One of these sits on each end of a toy motor's shaft and rocks a leg: it carries a pin, 2 mm off the shaft's axis, that runs in a 2.6 mm wide slot. Measured outwards from a shoulder on the shaft, the end is Ø2.5 with two flats 1.9 mm apart and is 4.1 mm long, and the slotted bar, 0.8 mm thick, lies between 5.9 and 6.7 mm; the offset must lie parallel to the flats. The piece goes on after the motor is closed, the bar then stops it from coming off, and a hand pushing the foot with 20 N can load the pin with 20 × 54.5/14 = 78 N, since the leg turns on a hip 54.5 mm above the ankle and 14 mm below the shaft. 32,000 are needed a year.

Hub, offset pin and flatted socket in one piece, 32,000 times a year, suit a zinc die casting. Turning an eccentric pin and broaching a blind socket would take several operations.

The socket is 4.3 mm deep, so the crank seats on the shaft's shoulder and not on the shaft's tip. It is 0.015 mm tight on both diameter and flats, a light press. The flats allow only two positions, half a turn apart, so the fitter need only see that the two cranks point opposite ways.

The body is 4.8 mm wide and 5.4 mm long with 1.5° of draft. It ends 0.5 mm short of the bar, which keeps the crank on. The Ø2.5 pin is 3 mm long, passes right through the bar and has a pointed end to find the slot. At 78 N, 0.9 mm from its root, it sees 78 × 0.9/1.53 = 46 MPa, which is low for zinc.

The part in build123d (millimetres):

```python
"""Crank. Die-cast with its pin, which runs in a leg bar's slot; it is pressed on once the motor is closed."""

import math
from build123d import *

THROW = 2.0
PIN = 2.5
LEAD_IN = 0.35
CRANK_X, CRANK_END, CRANK_FLATS, CRANK_TIGHT = 8.5, 12.6, 1.9, 0.015     # each crank is pressed on two flats, up to their shoulder; the leg bar keeps it there
CRANK_D, CRANK_L, CRANK_PIN_L = 4.8, 5.4, 3.0


def outline(*corners):
    """A face through corners (u, v) or (u, v, radius)."""
    with BuildSketch(mode=Mode.PRIVATE) as shape:
        Polygon(*(c[:2] for c in corners), align=None)
        for u, v, r in (c for c in corners if len(c) == 3 and c[2]):
            fillet(shape.vertices().sort_by_distance((u, v, 0))[0], r)
    return shape.sketch


def bar_between(a, b, width):
    """A round-ended bar from centre to centre."""
    a, b = Vector(a), Vector(b)
    with BuildSketch(mode=Mode.PRIVATE) as shape:
        with Locations((a + b) / 2):
            SlotCenterToCenter((b - a).length, width, math.degrees(math.atan2((b - a).Y, (b - a).X)))
    return shape.sketch


def turned(*profile):
    """A solid of revolution about Z from corners (radius, z) or (radius, z, fillet)."""
    return Solid.revolve(Plane.XZ * outline(*profile).face(), 360, Axis.Z)


def pointed(d, end):
    """The profile of a shaft's end with its lead-in."""
    return [(d / 2, end - 1.5 * LEAD_IN), (d / 2 - LEAD_IN, end), (0, end)]


def crank_socket():
    with BuildPart(mode=Mode.PRIVATE) as socket:
        with BuildSketch():
            Circle((PIN - CRANK_TIGHT) / 2)
            Rectangle(CRANK_FLATS - CRANK_TIGHT, PIN, mode=Mode.INTERSECT)
        extrude(amount=CRANK_END - CRANK_X + 0.2)
    return socket.part


with BuildPart() as crank:
    with BuildSketch():
        add(bar_between((0, 0), (0, THROW + PIN / 2 + 0.5 - CRANK_D / 2), CRANK_D))
    extrude(amount=CRANK_L, taper=1.5)
    with Locations((0, THROW)):
        add(turned((0, CRANK_L), (PIN / 2, CRANK_L), *pointed(PIN, CRANK_L + CRANK_PIN_L)))
    add(crank_socket(), mode=Mode.SUBTRACT)

result = crank.part
```
